A dicing spindle's blade flange sits on a taper at the shaft's nose, and a nut has to draw it on and keep it there at up to 40,000 rpm, under water and silicon slurry. Measured forward from the flange's front face, which is flat from 9.8 to 16.6 mm diameter, the shaft's M8 × 1 left-hand thread runs from 0.5 to 7 mm; a key in the shaft's end holds it while the nut is turned. The blade and its own ring nut, whose thread is 16.9 mm inside, are changed over this nut while it stays in place, the motor gives at most 0.7 N m, and the yearly need is 200.

The blade's ring nut must pass over this one, so the outside is 16 mm, almost 0.5 mm a side less than that thread. An ordinary M8 hexagon of 13 mm flats would pass too, but would give a broken, narrower face against the flange.

So the nut is a round one. The 2 mm next to the flange stay fully round and bear evenly, and the 4 mm in front have two flats, 13 mm apart, for a common spanner. Two opposite flats also keep it in balance. The left-hand thread makes the drag of the cut tighten it.

It is 6 mm thick, engages 5.5 mm of thread, and ends 1 mm behind the shaft's tip. Its own spin loads it little: 7,900 × 4,189² × 0.008² ≈ 9 MPa at the rim.

Stainless 303 stands the water and machines well. The nut is turned and tapped on the bar, and the flats are milled.

CAD program (build123d, mm):

```python
"""Flange nut. Its face against the flange is at z = 0, and forward is -z."""

from build123d import *

ADD, CUT = Mode.ADD, Mode.SUBTRACT
nose_thread = (8, 1)


def both(reach):
    return -reach, reach


class C(float):
    """A chamfer of 45 degrees, where a sketch's corner would name its radius."""


def outline(points):
    """A sketch through corners (u, v); (u, v, radius) is rounded, and (u, v, C(size)) chamfered."""
    with BuildSketch() as sketch:
        Polygon(*[p[:2] for p in points], align=None)
        for bevelled, amount in sorted({(isinstance(p[2], C), p[2]) for p in points if len(p) > 2}):
            corners = [Vector(*p[:2]) for p in points if p[2:] == (amount,) and isinstance(p[2], C) == bevelled]
            (chamfer if bevelled else fillet)([v for v in sketch.vertices() if Vector(v) in corners], amount)
    return sketch.sketch


def turned(profile, mode=ADD):
    """Revolves corners (r, z) about the z axis."""
    revolve(Plane.XZ * outline(profile), Axis.Z, mode=mode)


def blocks(centres, sizes, mode=ADD):
    with Locations(*centres):
        Box(*sizes, mode=mode)


with BuildPart() as part:
    turned([(nose_thread[0] / 2, -6), (8, -6, C(0.6)), (8, 0, C(0.4)), (nose_thread[0] / 2, 0)])
    blocks([(x, 0, -6) for x in both(8)], (3, 16, 8), CUT)  # 13 across the flats

result = part.part
```
